Two toothed belts run side by side on a shaft in a robot's wrist. The outer pulley has no flange on its open side and is a light fit on its 35 mm journal. One part should keep both the pulley on the shaft and the belt on the pulley.

Datum is the pulley's outer face. The pulley measures 100.5 mm over its teeth, and the back of the belt runs at a radius of 52.9 mm. The shaft ends 0.5 mm below the datum and has a central M6 thread, at least 12 mm deep.

The shaft turns at up to 1,530 rpm, both ways. Side forces from the belt are slight, but a sharp edge would cut it. The part comes off at every belt change. Two a machine, so 80 a year.

A flat disc does both jobs. At 109.5 mm across it stands nearly 2 mm above the belt's back, so a belt that wanders meets the disc and can't climb over it.

I cut it by laser from 2 mm S235. One 6.6 mm hole takes an M6 button screw. Because the shaft stops 0.5 mm short, the screw presses the disc on the pulley and not on the shaft's end, which holds the pulley firmly on its seat. This works only if the screw is tightened gently, to 2 N m. It then pulls with about 1.7 kN, and the disc dishes by some 0.2 mm at most over the 35 mm bore. The 10 N m that is usual for M6 would pull with over 8 kN. The disc yields at about 3 kN, so it would sink onto the shaft's end and lift its rim off the pulley. As the shaft turns both ways, medium threadlocker secures the screw, fresh at each belt change.

Tumbling takes the burr off the rim where the belt may rub, and zinc plating prevents rust. One screw frees the disc at a belt change.

The part in FreeCAD (millimetres):

```python
"""Bend pulley keeper."""

import math
import FreeCAD as App
import Part
from FreeCAD import Vector

CLEAR = {3: 3.4, 4: 4.5, 5: 5.5, 6: 6.6, 8: 9, 10: 11, 12: 13.5, 16: 17.5, 20: 22}
TEETH = 40
BELT_PITCH = 8
PULLEY_RIM = 9
KEEPER_T = 2


def pulley_d(teeth):
    """Over the teeth of an HTD 8M pulley."""
    return round(teeth * BELT_PITCH / math.pi - 1.37, 1)


part = Part.makeCylinder((pulley_d(TEETH) + PULLEY_RIM) / 2, KEEPER_T)
hole = Part.makeCylinder(CLEAR[6] / 2, KEEPER_T + 2, Vector(0, 0, -1))

result = part.cut(hole)
Part.show(result)
```
